Two small jaws at the front of a cable tool each need a pin to swing on. Measure from the jaw's rear face, forward positive. The jaw fills 0 to 2.5 mm and has a 1.9 mm hole. Directly ahead of it a fixed steel plate fills 2.5 to 6.5 mm, with a 2.5 mm hole.

The pin goes in from the front, through a 3.2 mm hole in a soft nose cover whose skin ends about 14 mm out. It must fasten to the jaw and turn with it in the plate. The jaw may float 0.1 to 0.2 mm off the plate, no more. Behind the jaw there is 1 mm of room, and a tool can reach in from there.

The working load tries to prise the jaw off the plate with about 210 N along the pin. The nose gets wet. We need 100,000 pins a year.

At 100,000 a year a stepped pin is best cold headed. I choose 304 stainless steel: it stands the wet without a coating and is ductile enough to spin over.

The body is 2.35 mm, which turns freely in the plate's 2.5 mm hole. At the jaw it steps down to a 1.8 mm tail. The shoulder meets the jaw's front, and the tail is spun into a 3 mm head, 0.7 mm high, behind it. Jaw and pin then turn as one.

A 3 mm collar stops 0.15 mm short of the plate's front face and so sets the float. It still passes the 3.2 mm hole in the cover. The prising load puts 210 / 2.54 = 83 MPa on the tail. The rounded front end runs out to 14.8 mm, where it can be backed up while the tail is spun.

The model, in CadQuery:

```python
"""Nose pin, as set. Z = 0 is the jaw's rear face and forward is -Z, so the brief's distances are negative here."""

import cadquery as cq

PIN_PLAY, LOOSE_PLAY = 0.1, 0.15                    # on diameter, tail in jaw and body in plate, greased; the second is also the jaw's float
JAW_T = 2.5
JAW_HOLE = 1.9
PLATE_T = 4
PLATE_HOLE = 2.5
PLATE_X = -JAW_T - PLATE_T
NOSE_PIN_D, NOSE_PIN_L, NOSE_PIN_TAIL = PLATE_HOLE - LOOSE_PLAY, 14.8, JAW_HOLE - PIN_PLAY
NOSE_COLLAR_D, NOSE_COLLAR_L, NOSE_COLLAR_X, NOSE_HEAD_D, NOSE_HEAD_H = 3, 1.5, PLATE_X - LOOSE_PLAY, 3, 0.7
NOSE_TIP_R, NOSE_HEAD_R = 1.1, 0.4

result = (
    cq.Workplane("XZ")
    .moveTo(0, -NOSE_PIN_L)
    .lineTo(NOSE_PIN_D / 2 - NOSE_TIP_R, -NOSE_PIN_L)
    .tangentArcPoint((NOSE_PIN_D / 2, -NOSE_PIN_L + NOSE_TIP_R), relative=False)
    .lineTo(NOSE_PIN_D / 2, NOSE_COLLAR_X - NOSE_COLLAR_L)
    .lineTo(NOSE_COLLAR_D / 2, NOSE_COLLAR_X - NOSE_COLLAR_L + 0.3)
    .lineTo(NOSE_COLLAR_D / 2, NOSE_COLLAR_X)
    .lineTo(NOSE_PIN_D / 2, NOSE_COLLAR_X)
    .lineTo(NOSE_PIN_D / 2, -JAW_T)
    .lineTo(NOSE_PIN_TAIL / 2, -JAW_T)
    .lineTo(NOSE_PIN_TAIL / 2, 0)
    .lineTo(NOSE_HEAD_D / 2, 0)
    .lineTo(NOSE_HEAD_D / 2, NOSE_HEAD_H - NOSE_HEAD_R)
    .tangentArcPoint((NOSE_HEAD_D / 2 - NOSE_HEAD_R, NOSE_HEAD_H), relative=False)
    .lineTo(0, NOSE_HEAD_H)
    .close()
    .revolve(360, (0, 0), (0, 1))
)
```
